We need 120 a year of the plate that closes a moving table box, guides the lift above it and carries the lift's drive below. From the box's centre, corner posts with M5 threads stand at (±97, ±72.5); the box is 215 × 163 with 12 mm corners. Four 12 mm lift rods pass at (±74, ±51.5) in bronze bushes of 18 mm outside diameter. A 32 mm spindle head turns at the centre. The drive hangs on M4 spacers at (±48, ±50), pulling 113 N in use and up to 800 N if the lift jams. Two stop posts with M4 studs stand on top at (±45, 0), 10 mm above the corner posts' ends, and a switch is screwed on with M3 at (−8, 34), its cable going down at (−38, 34). Warm oil may drip on it.

The rods must run parallel, so the four bush seats are what matters. They are bored in one set-up in a milled 6061-T6 plate. At 18.03 mm they leave 0.03 mm for retaining compound, so each bush can settle on its rod before it sets.

The plate is 10 mm thick, which the stop posts' level fixes. That is enough: in a jam, 400 N on each side acts 49 mm from the posts. Across the section at the centre hole this gives 19 600 / 2117 ≈ 9 MPa.

The centre hole is 36 mm, 2 mm clear of the spindle head all round. Post and spacer screws are countersunk, because the lift comes down close above. Stops and switch have threads in the plate itself, and a 10 mm hole beside the switch takes its cable. The outline follows the box, with R12 corners, and the plate is anodised against oil and wear.

The part in OpenSCAD (millimetres):

```openscad
// Table top. Origin: the middle of the box's underside, so the plate lies at z = 84 to 94.

$fn = 96;
eps = 0.01;

CLEARANCE_4 = 4.5;
CLEARANCE_5 = 5.5;
LEAD_IN = 0.5;

function pair(a, b) = [[-a, b], [a, b]];
function four(a, b) = [for (i = [-1, 1], j = [-1, 1]) [i * a, j * b]];

TABLE_W = 215;
TABLE_D = 163;
TABLE_R = 12;
TABLE_PLATE = 10;
TABLE_H = 94;
POST_W = 21;
POST_D = 18;
POSTS = four((TABLE_W - POST_W) / 2, (TABLE_D - POST_D) / 2);
RODS = four(74, 51.5);
BUSH_D = 18;
DRIVE_POSTS = four(48, 50);
SPINDLE_HEAD = 32;
LIFT_STOPS = pair(45, 0);
LIFT_SENSOR = [-8, 34];
LIFT_SENSOR_HOLE = [-38, 34];

// Places a cutter at each spot of the table's upper face.
module at(spots) {
    for (spot = spots)
        translate([spot[0], spot[1], TABLE_H])
            children();
}

// A through hole, down from z = 0.
module hole(d, depth) {
    translate([0, 0, -depth - eps])
        cylinder(d = d, h = depth + 2 * eps);
}

// A through hole whose 45 degree cone is d wide at its bottom and sink wide at z = 0.
module sunk_hole(d, sink, depth) {
    cone = (sink - d) / 2;
    hole(d, depth);
    translate([0, 0, -cone])
        cylinder(r1 = d / 2, r2 = sink / 2 + eps, h = cone + eps);
}

// For ISO 10642.
module countersink(screw, clearance, depth) {
    sunk_hole(clearance, 2 * 1.12 * screw, depth);
}

// A reamed or bored H7 hole with a lead-in.
module seat(d, depth) {
    sunk_hole(d, d + 2 * LEAD_IN, depth);
}

difference() {
    translate([0, 0, TABLE_H - TABLE_PLATE])
        linear_extrude(TABLE_PLATE)
            offset(r = TABLE_R)
                square([TABLE_W - 2 * TABLE_R, TABLE_D - 2 * TABLE_R], center = true);

    at(RODS) seat(BUSH_D + 0.03, TABLE_PLATE);  // room for the retaining compound
    at([[0, 0]]) hole(SPINDLE_HEAD + 4, TABLE_PLATE);
    at(POSTS) countersink(5, CLEARANCE_5, TABLE_PLATE);
    at(DRIVE_POSTS) countersink(4, CLEARANCE_4, TABLE_PLATE);
    at(LIFT_STOPS) hole(4, TABLE_PLATE);  // M4 thread
    at([LIFT_SENSOR]) hole(3, TABLE_PLATE);  // M3 thread
    at([LIFT_SENSOR_HOLE]) hole(10, TABLE_PLATE);
}
```
